A crossbar in a fruit machine's swinging frame has open ends that need closing, so that leaves and dust don't collect inside.

The bar is a steel tube, 50 wide and 40 high with a 3 mm wall. Both its ends are sawn at 45°, so that they face up and outward. Each sawn face therefore measures 50 x 56.6 outside, and its opening 44 x 48.1. The tube's outer corners are rounded by 6. The closure carries no load, but people brush past it, so there should be no edge that overhangs the tube. It stays on for good and gets the frame's coat of paint. There are two on each machine, 60 a year.

A flat plate is enough, laser cut from 4 mm S235 and welded on. At 4 mm it is a little thicker than the tube's wall, so the weld doesn't burn through its edge first.

Its size lies between the opening and the tube's outside. At 48 x 50.6 it covers the opening by 2 mm at the sides and 1.2 at top and bottom. It stays inside the tube's outline by 1 and 3 mm. That step gives the weld a corner to lie in, and nothing overhangs. Corners of 3 mm radius keep the plate within the tube's rounded ones.

Both ends are the same, and either face of the plate can lie outward. But the plate is nearly square, so it can be welded on a quarter turn out. It would then overhang the tube by 0.3 mm at each side, and its 48 would just miss covering the opening's 48.1. The drawing must therefore say that the 50.6 side runs up the slope, and the welder looks for the 1 mm step at both sides before tacking the plate.

CAD program (build123d, mm):

```python
"""Crossbar end."""

import math
from build123d import *

CUT = Mode.SUBTRACT


def sin(degrees):
    return math.sin(math.radians(degrees))


BEAM = 50
TUBE = 40
POST_CAP_T = 4


def dots(d, points, mode=CUT):
    """Round holes in a sketch."""
    with Locations(*points):
        Circle(d / 2, mode=mode)


def plate(size, t, *drilled, corner=3):
    """A plain rectangular plate on z = 0; drilled: pairs of a diameter and its places."""
    with BuildPart() as part:
        with BuildSketch():
            RectangleRounded(*size, corner)
            for d, points in drilled:
                dots(d, points)
        extrude(amount=t)
    return part.part


result = plate((BEAM - 2, TUBE / sin(45) - 6), POST_CAP_T)
```
